The prism in a camera's finder is open along its sloping face. A lid must close it against light and hold the prism in place through a foam pad.

Datum: the seat's plane, from the middle of its lower edge; s runs up the slope, x sideways.
- Seat: 33 mm wide, 45 mm long, at 45° to the vertical. From s = 39.3 its corners are cut off by the tower's 45° bevels, down to 25 mm wide at the top.
- Threads: M2 at x ±14.85, s = 6.5 and 32.5, in side plates only 3.3 mm thick.
- Prism face: 20 x 28.3 mm, centred at s = 22.8, standing 0.2 mm above the seat.
- Pad: 18 x 22 x 2 mm foam, to be squeezed by 0.6 mm.
- Screw heads: 3.8 mm across, up to 1.4 mm high, to lie flush within 0.1 mm.
- Indoor use, in full room light. 150 a year.

A flat plate does this: 3 mm of aluminium 6061-T6, milled and painted black. Its ends are bevelled at 45°, so the lower one finishes upright, in line with the tower's front, and the upper one level with its top. Its upper corners follow the tower's bevels.

Inside is a pocket of 22 x 31 mm, which clears the prism's proud face. Its depth follows from the stack: 0.2 mm of prism plus 1.4 mm of squeezed pad makes 1.6 mm. That leaves 1.4 mm of metal, which is opaque and stiff enough for foam.

The four screws sit in counterbores 4.4 mm across and 1.3 mm deep, so their heads are flush with its face within 0.1 mm. The side plates put the holes 1.65 mm from the edge, and the counterbores, with a radius of 2.2 mm, break through it. I accept this, since 1.7 mm of plate is left under each head. Moving the holes inward would take the screws off the middle of their thin plates. But full heads, with a radius of 1.9 mm, would stand 0.25 mm out of the plate's side, which misses the 0.1 mm allowed. So I have them turned down to 3.2 mm across and blackened again before fitting, 600 screws a year: this keeps them 0.05 mm inside the edge and leaves them a rim of 0.5 mm to bear on round the 2.2 mm holes. The model shows only the plate, whose shape this doesn't alter.

The model, in CadQuery:

```python
"""Prism cover."""

from math import radians, sin
import cadquery as cq

MIRROR_Y = -31.5
FINDER_Z = 93
TOWER_X = 16.5
TOWER_Y = (-47.5, -15)
TOWER_Z = (64, 108.5)
CHEEK_T = 3.3
SLOPE_Z = 76.7
COVER_T = 3
EAVE = 4
SLOPE_SCREWS = (6.5, 32.5)
PRISM = 20
CLEAR = 2.2
SINK = 4.4
SINK_DEPTH = 1.4
SLOPE = cq.Plane(origin=(0, TOWER_Y[0], SLOPE_Z), xDir=(1, 0, 0), normal=(0, -1, 1))
SLOPE_L = (TOWER_Z[1] - SLOPE_Z) / sin(radians(45))

CORE_X = TOWER_X - CHEEK_T


def eaves():
    """The two bevels along the tower's top, seen from the front."""
    bevel = [(TOWER_X - EAVE - 1, TOWER_Z[1] + 1), (TOWER_X + 1, TOWER_Z[1] - EAVE - 1), (TOWER_X + 1, TOWER_Z[1] + 1)]
    return cq.Workplane("XZ").polyline(bevel).close().extrude(50).mirror("YZ", union=True)


PAD, PAD_SQUEEZE, PAD_AT = (PRISM - 2, 22, 2), 0.6, SLOPE.toLocalCoords(cq.Vector(0, MIRROR_Y, FINDER_Z))

end = [(0.3, 0), (0.3, 0.3), (COVER_T, COVER_T)]
cover = (
    cq.Workplane("YZ")
    .polyline(end + [(SLOPE_L - y, z) for y, z in end[::-1]])
    .close()
    .extrude(TOWER_X, both=True)
    .cut(cq.Workplane(obj=SLOPE.toLocalCoords(eaves().val())))
)

pocket = (
    cq.Workplane("XY")
    .box(PRISM + 2, PRISM * 1.55, PAD_AT.z + PAD[2] - PAD_SQUEEZE, centered=(True, True, False))
    .edges("|Z")
    .fillet(2)
    .translate((0, PAD_AT.y, 0))
)

cover = (
    cover.cut(pocket)
    .copyWorkplane(cq.Workplane("XY", origin=(0, 0, COVER_T)))
    .pushPoints([(way * (CORE_X + CHEEK_T / 2), s) for way in (-1, 1) for s in SLOPE_SCREWS])
    .cboreHole(CLEAR, SINK, SINK_DEPTH - 0.1)  # the screws' heads are turned down to 3.2, to stay inside the plate's edge
)

result = cover
```
